Design the seal under the lid of a robot's connector box. The lid is a flat steel plate, 130 × 162 with 4 mm corners. Under it stand the edges of four folded sheet walls, 1.5 mm thick and flush with the lid's outline. Their corners are filled with sealant.

Four spacers inside the box carry the lid and hold it 2.7 mm above the wall edges, so the screws do not press on the seal directly. The spacers are hexagons, 8 across flats, centred at 112 × 144. Their screws pass the lid inside the seal, each with a bonded seal under its head. In use the lid stands upright. Folded walls are never quite level, and the seal has to make up for that. The box must keep out coolant mist to IP54, and fitters open it now and then. 300 are needed a year.

With the gap fixed at 2.7 mm and edges that are not level, the seal needs a long, soft travel. Solid rubber would need a high force to give as much, and the lid is held at only four points. Foam sheet of 4 mm is pressed by 1.3, a third of its thickness, and still touches where a wall stands low. It is closed-cell nitrile (NBR) foam: open cells would soak up coolant and let it through.

It is a plain frame, 130 × 162 outside with 4 mm corners like the lid, and 121 × 153 inside. That makes it 4.5 wide, three times the wall's edge. But the edge lies under the outermost 1.5, so a loose side that sags or is laid 1.5 too far in misses it. The sheet therefore has an adhesive back, and the frame is stuck to the lid, flush with its outline. It comes off with the lid when the box is opened, and goes back to the same place. The spacers' corners can reach 0.1 past its inner edge, and the foam gives way there.

There are no screw holes, since the screws stand inside the frame. A steel-rule die cuts it from sheet.

The part in CadQuery (millimetres):

```python
"""Lid gasket."""

import cadquery as cq

RUBBER = {0.8: 1.0, 1.2: 1.5, 2.7: 4.0}  # a flat gasket's gap, and the sheet that is squeezed into it; the thickest is foam
WIDTH = 130
HEIGHT = 162
FOAM = 2.7
CORNER = 4

thick = RUBBER[FOAM]  # closed-cell NBR foam; its upper face is adhesive and sticks to the lid

result = (
    cq.Workplane("XY")
    .rect(WIDTH, HEIGHT)
    .extrude(thick)
    .edges("|Z")
    .fillet(CORNER)
    .cut(cq.Workplane("XY").rect(WIDTH - 9, HEIGHT - 9).extrude(thick))
)
```
